A tray with a robot's computer and power board hangs between two upright bulkheads. Each end of it rests on one of these parts, and has to be screwed down from above.

Take the bulkhead's face and the tray's underside as datums, and the robot's middle line for widths.

- Bulkhead: 8 mm thick, with 4.5 mm holes 60 mm each side of the middle, 6 mm below the tray. Screws can be driven from its far side.
- Tray: 2 mm sheet, 160 mm wide at its ends, with slots for M4 screws 44 mm each side of the middle, 5 mm from the bulkhead.
- The tray's folded lips begin 14 mm from the bulkhead.
- Load: half of about 2.5 kg, with knocks when the robot lies down.
- Nobody can hold a nut under the tray.
- 20 a year.

Both screw directions need metal to thread into, and sheet would want nuts that nobody can reach. A solid bar answers that with the least work. I saw 160 mm from 12 mm square 6061 bar, as long as the tray's end is wide. It stops 2 mm short of the folded lips.

Two M4 threads at ±60 mm run through the bar toward the bulkhead, on its centre line. Two more at ±44 mm run down from the top, 5 mm from the bulkhead. The pairs are 16 mm apart, so they don't meet. All four go right through, which makes tapping simple and lets chips fall out.

The load is some 12 N at rest, so strength decides nothing here. The section follows from thread depth and room.

CAD program (CadQuery, mm):

```python
"""Tray ledge. x runs across, y up from the bar's centre line, which lies 6 below the tray's underside, z inward from the bulkhead."""

import cadquery as cq

CORNER_HIP_X = 265
ROLL_REACH = 66  # from the hip's centre back to the roll drive's output
MOUNT_Z, PLATE = 1, 8  # from that output back to the bulkhead, and the bulkhead's thickness
BULKHEAD_X = CORNER_HIP_X - ROLL_REACH - MOUNT_Z  # outer face
BAY_X = BULKHEAD_X - PLATE
TRAY_SCREW = (BAY_X - 5, 44)
TRAY_LEDGE, TRAY_LEDGE_L, LEDGE_SCREW_Y = 12, 160, 60

ledge = (
    cq.Workplane("XY")
    .box(TRAY_LEDGE_L, TRAY_LEDGE, TRAY_LEDGE, centered=(True, True, False))
    .faces(">Z").workplane()
    .pushPoints([(side * LEDGE_SCREW_Y, 0) for side in (-1, 1)])
    .hole(4)
    .copyWorkplane(cq.Workplane("XZ", origin=(0, -TRAY_LEDGE / 2, 0)))
    .pushPoints([(side * TRAY_SCREW[1], BAY_X - TRAY_SCREW[0]) for side in (-1, 1)])
    .hole(4)
)

result = ledge
```
